The touch screen of a floor cleaning robot sits in its sloped lid, where wet hands and spilt water reach it. Keep water out of the joint.

- The screen's rim is 168 × 108 mm with 6 mm corners, and lies over the lid.
- The lid's opening is 155 × 95 mm with 5 mm corners, centred under the rim.
- A clamp draws the screen down from behind and leaves a gap of 1.4 mm between rim and lid.
- The lid is formed plastic sheet and not perfectly flat; the clamp pulls at two points only.
- Nothing should show outside the rim.
- 300 a year.

A soft foam frame follows an uneven lid where a hard gasket would need more screws. I take it 2 mm thick, so the 1.4 mm gap squeezes it by 30 percent: enough to close, and little for a clamp with two screws. The foam must be closed-cell, such as soft EPDM: open cells squeezed this little would soak the water through.

It fills the land between opening and rim up to 1.5 mm from the rim's edge, a band 5 mm wide all round. A narrower one would be harder to lay straight and would leave a wider groove for water under the rim. The outside is 165 × 105 with 4.5 mm corners, and the inside matches the opening. Flush with the rim's 168 × 108, foam could show: the screen's 154 × 94 body has 0.5 mm of play each way in the opening, and cutting and laying can each add about as much, 1.5 mm in all. The small groove left under the rim lies outside the seal. A steel-rule die cuts it from sheet in one stroke, without a joint in the ring. It is bonded to the lid before the screen goes in.

The part in CadQuery (millimetres):

```python
"""Screen seal."""

import cadquery as cq

SCREEN_W = 168
SCREEN_H = 108
SCREEN_BODY = (154, 94, 20)
SCREEN_SEAL_T = 2
SCREEN_SEAL_IN = 1.5  # from the rim's edge: play, cutting and laying bring no foam into view


def screen_window():
    return (
        cq.Workplane("XY")
        .rect(SCREEN_BODY[1] + 1, SCREEN_BODY[0] + 1)
        .extrude(SCREEN_SEAL_T)
        .edges("|Z")
        .fillet(5)
    )


seal = (
    cq.Workplane("XY")
    .rect(SCREEN_H - 2 * SCREEN_SEAL_IN, SCREEN_W - 2 * SCREEN_SEAL_IN)
    .extrude(SCREEN_SEAL_T)
    .edges("|Z")
    .fillet(6 - SCREEN_SEAL_IN)
    .cut(screen_window())
)

result = seal
```
